This piece closes a wafer robot's column and carries its arm; heights count from the tube's top. The tube, 80 mm outside, is bored 72.5 for 12.5 mm and has six countersunk M3 holes at -6. At -12 a gear housing hangs on four M3 screws at radius 31, bore 44, with six 4 mm air holes and a hose hole at that radius. Inside turns a shaft with a 22 mm ground track, taking vacuum through a port at -5.5. Its 20 x 32 x 7 bearing ends at +32.5. Around that sits a fixed pulley, bore 38, from +15.5 to +32.5, with six M3 screws on a 46 mm circle and six air holes on 45. The arm's link starts at +3 with a 53 mm hole; a 6 mm stop pin at radius 31.5 must limit it against 23 N m. Angles count from that pin, anticlockwise from above: the tube's holes start at 30 degrees, the pulley's screws at 0 and all air holes at 42, each row in steps of 60; the housing's screws are at 60, 120, 240 and 300, its hose hole at 180. Clean air, 300 a year.

Nearly every interface is round and on one axis, so I turn the head from 6061. The bearing's seat, the spigot and the seal grooves then share that axis.

From below it steps from a 44 mm pilot to a 72.46 mm spigot, an 80 mm rim, a 52 mm shoulder for the pulley and a 37.96 mm neck. The neck leaves 3 mm of wall round the bearing.

The vacuum joint is three grooves in the bore. The middle one faces the shaft's port. O-rings of 1.5 mm cord lie in the outer two, 24.65 mm across, squeezed 12% on the track. A cross-hole, plugged at its mouth, leads to a hose port at radius 31.

Air comes down at radius 22.5 and must leave at 31, so six cross-drillings join the two rows; the tube closes their mouths. The stop pin is pressed 8 mm deep and takes 23 / 0.0315 = 730 N.

The part in CadQuery (millimetres):

```python
"""Column head. Closes the column, carries the shoulder bearing and the stop pin, and is the still half of the rotary vacuum joint; it lifts off the closed gear with its seals.

The solid's z = 0 is the lower end of the 44 mm pilot, 19.5 below the tube's top. Constants that end in _Z or _TOP are heights in the whole robot, where the tube's top is at 407.5.
"""

import math
import cadquery as cq


def polar(r, angle):
    return r * math.cos(math.radians(angle)), r * math.sin(math.radians(angle))


def circle_of(d, count):
    return [polar(d / 2, 360 * k / count) for k in range(count)]


def from_above(z, points):
    return [cq.Location((x, y, z)) for x, y in points]


def from_below(z, points):
    return [cq.Location((x, y, z), (0, 1, 0), 180) for x, y in points]


def from_outside(r, z, angles):
    return [cq.Location((0, 0, 0), (0, 0, 1), a) * cq.Location((r, 0, z), (0, 1, 0), 90) for a in angles]


PITCH = {2: 0.4, 2.5: 0.45, 3: 0.5, 4: 0.7, 5: 0.8, 6: 1}
EDGE = 0.3  # broken edge and lead-in of turned pieces
FIT = 0.04  # play of a pilot, off the shaft
CLOSE_FIT = 0.005  # play of a ground journal in a ring that slides on, and of the pilots that centre the reach gear
GRIP = 0.01  # interference of a bearing or a dowel in its seat
DRILL_POINT = 0.3  # length of a 118 degree point, in drill diameters
COLUMN_D = 80
COLUMN_SEAT = 72.5
COLUMN_SPIGOT_H = 12
TUBE_Z, TUBE_TOP, HEAD_TOP = 184, 407.5, 409.5
COLUMN_SCREW_ANGLES = list(range(30, 360, 60))
COLUMN_ROWS_Z = (TUBE_Z + COLUMN_SPIGOT_H / 2, TUBE_TOP - COLUMN_SPIGOT_H / 2)
HEAD_Z, HEAD_BOSS_D, HEAD_SHOULDER_D, HEAD_NECK_D = 388, 44, 52, 38
HEAD_SPIGOT_Z = TUBE_TOP - COLUMN_SPIGOT_H
SHOULDER_BEARING = (20, 32, 7, 23.8)
SEAL_TRACK_D = 22
GALLERY_Z, GALLERY_SEALS_Z, GALLERY_PORT_R, GALLERY_ANGLE = 402, (397.5, 406.5), 31, 180
GALLERY_LAND_D, GALLERY_GROOVE_D = SEAL_TRACK_D + 0.1, SEAL_TRACK_D + 2.65  # turning seals of 1.5, squeezed 12%
DUCT_D, DUCT_CROSS_D, DUCT_IN_R, DUCT_OUT_R, DUCT_ANGLES = 4, 4.5, 22.5, 31, list(range(42, 360, 60))  # the links' air goes down the column to the exhaust
DUCT_INLETS, DUCT_OUTLETS = [[polar(r, a) for a in DUCT_ANGLES] for r in (DUCT_IN_R, DUCT_OUT_R)]
REACH_STOP_R = 31.5
STOP_PIN_D = 6
STOP_PIN_L = 16
HOUSING_SCREWS = [polar(31, a) for a in (60, 120, 240, 300)]
INNER_PULLEY_Z, INNER_PULLEY_TOP = 423, 440
SHOULDER_BEARING_Z = INNER_PULLEY_TOP - SHOULDER_BEARING[2]
SHOULDER_PULLEY_SCREWS = circle_of(46, 6)
NIPPLE_D = 2.5
NIPPLE_IN = 3.5
PASSAGE_D = 1.6


def turned_outline(z, outside, inside, edge=EDGE):
    """Corners (r, height above z) of a half section. outside, inside: steps (diameter, top) upward from z. Square outer corners are broken."""
    def side(steps):
        starts = [z] + [top for _, top in steps]
        return [(d / 2, h - z) for (d, top), start in zip(steps, starts) for h in (start, top)]

    corners, broken = side(outside) + side(inside)[::-1], []
    for a, b, c in zip(corners[-1:] + corners, corners, corners[1:] + corners[:1]):
        convex = (b[0] - a[0]) * (c[1] - b[1]) > (b[1] - a[1]) * (c[0] - b[0])
        if edge and convex and b[0] and min(math.dist(a, b), math.dist(b, c)) > 3 * edge:
            broken += [tuple(q + (p - q) * edge / math.dist(n, b) for p, q in zip(n, b)) for n in (a, c)]
        else:
            broken.append(b)
    return broken


def turned(corners):
    return cq.Workplane("XZ").polyline(corners).close().revolve(360, (0, 0, 0), (0, 1, 0))


def cut_at(body, places, tool):
    return body.cut(cq.Workplane("XY").newObject([tool.val().moved(place) for place in places]))


def drill(body, places, d, depth):
    return cut_at(body, places, cq.Workplane("XY").circle(d / 2).extrude(-depth))


def blind(body, places, d, depth):
    """A drilled hole that ends in the drill's point."""
    return cut_at(body, places, turned([(0, 0), (d / 2, 0), (d / 2, -depth), (0, -depth - DRILL_POINT * d)]))


def core_d(m):
    return round(20 * (m - PITCH[m])) / 20 if m < 4 else round(m - PITCH[m], 1)


def pilot_d(d):
    return round(d - 0.2, 1)


def tap(body, places, m, depth):
    """A blind thread, with its core hole three pitches deeper."""
    body = drill(body, places, m, depth)
    return blind(body, places, core_d(m), depth + 3 * PITCH[m])


def ream(body, places, d, depth):
    """A blind reamed hole, with room for the reamer's lead and its chips."""
    body = drill(body, places, d, depth)
    return blind(body, places, pilot_d(d), depth + 0.6)


def nipple_port(body, places, depth):
    body = ream(body, places, NIPPLE_D, NIPPLE_IN + 0.5)
    return blind(body, places, PASSAGE_D, depth)


z, seat, (low, high) = HEAD_Z, SHOULDER_BEARING[1], GALLERY_SEALS_Z
land, groove = GALLERY_LAND_D, GALLERY_GROOVE_D
head = turned(turned_outline(
    z,
    [(HEAD_BOSS_D - CLOSE_FIT, HEAD_SPIGOT_Z), (COLUMN_SEAT - FIT, TUBE_TOP), (COLUMN_D, HEAD_TOP), (HEAD_SHOULDER_D, INNER_PULLEY_Z), (HEAD_NECK_D - FIT, INNER_PULLEY_TOP)],
    [(seat - 6, low - 3), (land, low - 1), (groove, low + 1), (land, GALLERY_Z - 1), (groove, GALLERY_Z + 1),
     (land, high - 1), (groove, high + 1), (land, high + 3), (seat - 4, SHOULDER_BEARING_Z), (seat - GRIP, INNER_PULLEY_TOP)],
))
head = tap(head, from_outside(COLUMN_SEAT / 2, COLUMN_ROWS_Z[1] - z, COLUMN_SCREW_ANGLES), 3, 7.5)
head = tap(head, from_below(HEAD_SPIGOT_Z - z, HOUSING_SCREWS), 3, 7)
head = tap(head, from_above(INNER_PULLEY_Z - z, SHOULDER_PULLEY_SCREWS), 3, 8.75)
head = blind(head, from_outside(COLUMN_SEAT / 2, GALLERY_Z - z, [GALLERY_ANGLE]), core_d(3), (COLUMN_SEAT - groove) / 2 - 0.2)  # only its point enters the middle groove
head = drill(head, from_outside(COLUMN_SEAT / 2, GALLERY_Z - z, [GALLERY_ANGLE]), 3, 4.2)
head = nipple_port(head, from_below(HEAD_SPIGOT_Z - z, [polar(GALLERY_PORT_R, GALLERY_ANGLE)]), GALLERY_Z - HEAD_SPIGOT_Z)
head = ream(head, from_above(HEAD_TOP - z, [(REACH_STOP_R, 0)]), STOP_PIN_D - 2 * GRIP, STOP_PIN_L / 2)
head = blind(head, from_outside(COLUMN_SEAT / 2, GALLERY_Z - z, DUCT_ANGLES), DUCT_CROSS_D, (COLUMN_SEAT + DUCT_CROSS_D) / 2 - DUCT_IN_R)  # the tube closes their mouths
head = blind(head, from_above(INNER_PULLEY_Z - z, DUCT_INLETS), DUCT_D, INNER_PULLEY_Z - GALLERY_Z)
head = blind(head, from_below(HEAD_SPIGOT_Z - z, DUCT_OUTLETS), DUCT_D, GALLERY_Z - HEAD_SPIGOT_Z)

result = head
```
